A welding robot's power, signal and gas lines enter at the back of its base, through one removable panel. Positions are from the panel's centre, x along it (to the left, seen from outside) and y down, in mm.

- Base: window of 174 x 140 with a gasket round it; M5 threads at (±96, ±73) and (±96, 0).
- Two heavy-duty sockets at (-22, 50) and (-22, -10): body 86 x 35, M4 screws on 103 x 32.
- M12 bulkhead unions at (72, 54) and (72, -22).
- Earth stud M5 at (56, 12), which must bond to the panel.
- Battery board on four press-in spacers of 4.2, on 120 x 22 round (-11, -60).
- Its lid: M4 screws at (±85, -60). Its wires pass a 14 mm grommet at (66, -58).
- Plugs are pulled and levered by hand. Dusty shop air.
- 300 a year.

One flat sheet can hold everything here if it is thick enough to be tapped. I take 4 mm S235: an M4 thread then has nearly six turns and the M5 earth stud five, so no screw needs a nut behind the panel. Steel also gives the earth stud a conducting seat.

At 208 x 162 mm the plate overlaps the window by 17 mm at the sides and 11 mm at top and bottom, which gives the gasket its land. Six 5.5 mm holes take the screws to the base.

Every opening is cut by laser in one go: two 86 x 35 windows, 12.4 mm holes for the unions, 4.2 mm for the spacers and 14 mm for the grommet. Tapping, deburring and powder coating follow, with the faces round the earth stud masked and all threads and spacer holes plugged, since powder would clog them.

The model, in FreeCAD:

```python
"""Connector plate. The origin is its centre, on the face toward the gasket; z looks outward and y down."""

import FreeCAD as App
import Part
from FreeCAD import Vector
from math import cos, radians, sin

SOCKET_SPOTS = [(-22, 50), (-22, -10)]
SOCKET_CUTOUT = (86, 35)
SOCKET_HOLES = (103, 32)
CONNECTOR_PLATE, CONNECTOR_THICK, UNION, UNION_SPOT, SPACER_HOLE = (208, 162), 4, 12, (72, 54), 4.2
EARTH_SPOT = (56, 12)
DRAIN_SPOT = (72, -22)
BOARD_SPOT = (-11, -60)
BOARD_HOLES = (120, 22)
LID_SPOT = (0, BOARD_SPOT[1])
LID_EARS = (182, 12)
LID_GROMMET, LID_GROMMET_SPOT = 14, (66, -58)
CONNECTOR_CLEARANCE = 5.5  # M5
SOCKET_THREAD = 4
EARTH_THREAD = 5
LID_THREAD = 4


def polar(radius, angle):
    return radius * cos(radians(angle)), radius * sin(radians(angle))


def ring(circle, count, start=0):
    return [polar(circle / 2, start + 360 * k / count) for k in range(count)]


def corners(long, wide, x=0, y=0):
    return [(x + i * long / 2, y + j * wide / 2) for i, j in ((-1, -1), (1, -1), (1, 1), (-1, 1))]


def oblong(long, wide, radius, x=0, y=0):
    """A block as thick as the plate, with rounded corners."""
    block = Part.makeBox(long, wide, CONNECTOR_THICK, Vector(x - long / 2, y - wide / 2, 0))
    return block.makeFillet(radius, [e for e in block.Edges if e.BoundBox.ZLength > CONNECTOR_THICK / 2])


def discs(d, spots):
    return [Part.makeCylinder(d / 2, CONNECTOR_THICK, Vector(x, y, 0)) for x, y in spots]


CONNECTOR_SCREW_SPOTS = corners(CONNECTOR_PLATE[0] - 16, CONNECTOR_PLATE[1] - 16) + ring(CONNECTOR_PLATE[0] - 16, 2)
SOCKET_SCREW_SPOTS = [p for spot in SOCKET_SPOTS for p in corners(*SOCKET_HOLES, *spot)]
LID_SCREW_SPOTS = [(LID_SPOT[0] + x, LID_SPOT[1] + y) for x, y in ring(LID_EARS[0] - LID_EARS[1], 2)]

spacers = corners(*BOARD_HOLES, *BOARD_SPOT)

holes = [oblong(*SOCKET_CUTOUT, 2, *spot) for spot in SOCKET_SPOTS]
holes += discs(CONNECTOR_CLEARANCE, CONNECTOR_SCREW_SPOTS)
holes += discs(SOCKET_THREAD, SOCKET_SCREW_SPOTS)
holes += discs(EARTH_THREAD, [EARTH_SPOT])
holes += discs(UNION + 0.4, [UNION_SPOT, DRAIN_SPOT])
holes += discs(SPACER_HOLE, spacers)
holes += discs(LID_THREAD, LID_SCREW_SPOTS)
holes += discs(LID_GROMMET, [LID_GROMMET_SPOT])

result = oblong(*CONNECTOR_PLATE, 6).cut(holes)
Part.show(result)
```
